- Rolls along walls and steps and so turns a pool cleaner away from them.
- It turns freely on a journal 46.5 mm across, between a shoulder of 49.4 mm and a collar, 7 mm apart. The collar's inner ring is 49.4 mm across outside. Its outer skirt, 54.6 mm across inside and 59 mm outside, ends level with that ring.
- The journal leans forward at 45 degrees. The wheel's centre is 215 mm ahead of the cleaner's middle and 248 mm above the floor. The cleaner's floor disc reaches 235 mm ahead; the wheel must lead it by at least 80 mm.
- Not wider than 520 mm.
- Knocks from a cleaner of 1.5 kg moving at 0.1 m/s. It should give, not break or scratch.
- Chlorinated water and full sun.
- 50,000 a year.

At 45 degrees a wheel of radius R reaches 215 + 0.707 R ahead. With 340 mm across that is 335 mm, which leads the disc by 100 mm.

HDPE is tough and springy, doesn't scratch a liner, and at 0.95 g/cm³ adds no weight under water. The grade must be UV-stabilised, as plain HDPE turns brittle in full sun. The wheel is injection moulded in two plates, parted at its flat underside, with 3 degrees of draft.

The rim is 9 mm wide and 5 mm high with its upper edges rounded by 2.5 mm. The lower ones are sharp, at the parting, but the wheel leans forward and so meets a wall with its upper edge. Six spokes carry the rim, and a second hoop, 210 mm across, ties them together halfway. Each spoke is 8 mm wide with a rib 6 mm high near the hub, where a knock bends it most, and 5 mm wide beyond a radius of 68 mm, so that it gives there.

Pockets 3.5 mm deep core out the twelve places where spokes meet hoops. The hub is 6.5 mm long and its bore 47 mm: 0.5 mm of end play and 0.25 mm a side.

CAD program (CadQuery, mm):

```python
"""Deflector wheel. Rolls along steps and walls and turns the cleaner away from them; it springs aside under a knock.
The origin is in the middle of its flat underside, which faces the journal's shoulder; Z runs along the journal toward the collar."""

import math
import cadquery as cq

FLANK = 3                   # the wheel's draft, in degrees
PLAY = 0.25                 # a side, on running fits
LEAD_IN = 0.6
SINK = 1                    # how far a feature reaches into the wall that it stands on
JOURNAL_D = 46.5
WHEEL_D = 340
WHEEL_T = 5
WHEEL_HUB_R = 28
WHEEL_HUB_H = 6.5
HOOP_W, INNER_HOOP_R, INNER_HOOP_W, HOOP_EDGE = 9, 101, 8, 2.5
SPOKES, SPOKE_W, SPOKE_T, SPOKE_ROOT_W, SPOKE_ROOT_R, SPOKE_RIB_W, SPOKE_RIB_H = 6, 5, 4.2, 8, 68, 4, 6
FORK, POCKET_R, POCKET_IN, POCKET_DEPTH = 9, 3.3, 2.5, 3.5


def lean(length, angle):
    return length * math.tan(math.radians(angle))


def both_sides(corners):
    return [*((x, -y) for x, y in corners), *reversed(corners)]


HOOPS = [(INNER_HOOP_R - INNER_HOOP_W / 2, INNER_HOOP_W), (WHEEL_D / 2 - HOOP_W, HOOP_W)]      # inside radius, width


def hoop(inner, width, height, edge):
    slope = lean(height, FLANK)
    ring = (
        cq.Sketch()
        .polygon([(inner, 0), (inner + width, 0), (inner + width - slope, height), (inner + slope, height), (inner, 0)])
        .vertices(">Y")
        .fillet(edge)
        .reset()
    )
    return cq.Workplane("XZ").placeSketch(ring).revolve(360, (0, 0, 0), (0, 1, 0))


def spoke():
    """Wide and ribbed at the hub, and flared into each hoop."""
    start, half, root = WHEEL_HUB_R - 2 * SINK, SPOKE_W / 2, SPOKE_ROOT_W / 2
    side = [(start, root + SINK), (start + FORK, root), (SPOKE_ROOT_R - half, root), (SPOKE_ROOT_R + half, half)]
    for inner, width in HOOPS:
        side += [(inner - FORK, half), (inner + SINK, half + FORK / 2), (inner + width / 2, half + FORK / 2), (inner + width / 2 + SINK, half)]
    rib = (
        cq.Workplane("XY")
        .polyline(both_sides([(start, SPOKE_RIB_W / 2), (SPOKE_ROOT_R, SPOKE_RIB_W / 2)]))
        .close()
        .extrude(SPOKE_RIB_H, taper=FLANK)
    )
    return cq.Workplane("XY").polyline(both_sides(side[:-1])).close().extrude(SPOKE_T, taper=FLANK).union(rib)


bore, arm = JOURNAL_D / 2 + PLAY, spoke()
wheel = hoop(bore, WHEEL_HUB_R - bore, WHEEL_HUB_H, LEAD_IN)
for inner, width in HOOPS:
    wheel = wheel.union(hoop(inner, width, WHEEL_T, HOOP_EDGE))
for i in range(SPOKES):
    wheel = wheel.union(arm.rotate((0, 0, 0), (0, 0, 1), i * 360 / SPOKES))

# A three-cornered pocket cores out each place where a spoke meets a hoop
for inner, width in HOOPS:
    pockets = (
        cq.Workplane("XY", origin=(0, 0, WHEEL_T))
        .polarArray(-(inner + POCKET_IN), 0, 360, SPOKES)      # the minus points a corner at the hub
        .polygon(3, 2 * POCKET_R)
        .extrude(-POCKET_DEPTH, taper=FLANK)
    )
    wheel = wheel.cut(pockets)

result = wheel
```
